- Closes the oil tank of a 250 kVA transformer and carries its bushings.
- Datum: the tank's centre, x along it.
- Rim: 1162 × 522 mm outside, with a gasket. M10 bolts: ten a side at y = ±241.2, pitch 115; four an end at x = ±561.2, pitch 125.
- LV bushings, EN 50386, hole 45: x = ±75 and ±225, y = −110.
- HV bushings, EN 50180, hole 74: x = 0 and ±270, y = 100. Their studs are welded on.
- Welded fittings open into the tank: two sockets at (±440, 150) for a 16 mm probe and a relief valve; an oil pipe, bore 21.7, at (500, 85); a 16 mm switch shaft at (440, −60).
- Lifting lugs above and cross beams below are welded on at x = ±340 and carry the lifting load.
- Oil pressure up to 0.3 bar.

Pressure sets the thickness. I treat the lid as a strip 482 mm wide between the bolt rows and leave out the help of ends and beams. In 6.35 mm plate the middle sees 0.03 × 482² / 8 / 6.72 = 130 MPa. The row of 74 mm holes lies off the middle but has lost a quarter of its metal, and comes to 148 MPa. By the same sum the next thinner plate in use, 4.76 mm, would reach 263 MPa there, over the 235 MPa yield of S235.

The lid stays flat, with no bends. One laser program cuts the outline, 28 bolt holes of 11 mm and all openings, so bushings and bolts keep their places. The sockets get 24 mm holes, the shaft 18 and the pipe 21.

Lugs, beams and sockets are welded on before painting. The outline follows the rim, so that the edges lie flush.

CAD program (FreeCAD, mm):

```python
"""Tank lid."""

import FreeCAD as App
import Part
from FreeCAD import Vector

BOTH = (-1, 1)


def spaced(count, pitch):
    """Evenly spaced places, centred on zero."""
    return [pitch * (k - (count - 1) / 2) for k in range(count)]


THICK = 6.35
HOLE_M10 = 11
TANK_L = 1060
TANK_W = 420
FIN_T = 1.21
RIM = 50
RIM_BOLT = 30
RIM_L, RIM_W = TANK_L + 2 * FIN_T, TANK_W + 2 * FIN_T
RIM_SIDE_BOLTS, RIM_END_BOLTS = spaced(10, 115), spaced(4, 125)
LID_BOLTS = ([[(x, s * (RIM_W / 2 + RIM_BOLT)) for x in RIM_SIDE_BOLTS] for s in BOTH]
             + [[(s * (RIM_L / 2 + RIM_BOLT), y) for y in RIM_END_BOLTS] for s in BOTH])
LV_BUSHINGS = [(150 * (k - 1.5), -110) for k in range(4)]
HV_BUSHINGS = [(270 * (k - 1), 100) for k in range(3)]
LV_HOLE = 45
HV_HOLE = 74
SOCKETS = [(-440, 150), (440, 150)]
PIPE_AT = (500, 85)
TAP_AT = (440, -60)


def holes(shape, points, d, deep):
    return shape.cut([Part.makeCylinder(d / 2, deep, Vector(x, y, 0)) for x, y in points])


def lid_blank(t, out=RIM):
    length, width = RIM_L + 2 * out, RIM_W + 2 * out
    blank = Part.makeBox(length, width, t, Vector(-length / 2, -width / 2, 0))
    blank = blank.makeFillet(5, [e for e in blank.Edges if e.BoundBox.ZLength > t / 2])
    return holes(blank, [p for row in LID_BOLTS for p in row], HOLE_M10, t)


result = lid_blank(THICK)
for spots, d in ((LV_BUSHINGS, LV_HOLE), (HV_BUSHINGS, HV_HOLE), (SOCKETS, 24), ([TAP_AT], 18), ([PIPE_AT], 21)):
    result = holes(result, spots, d, THICK)

Part.show(result)
```
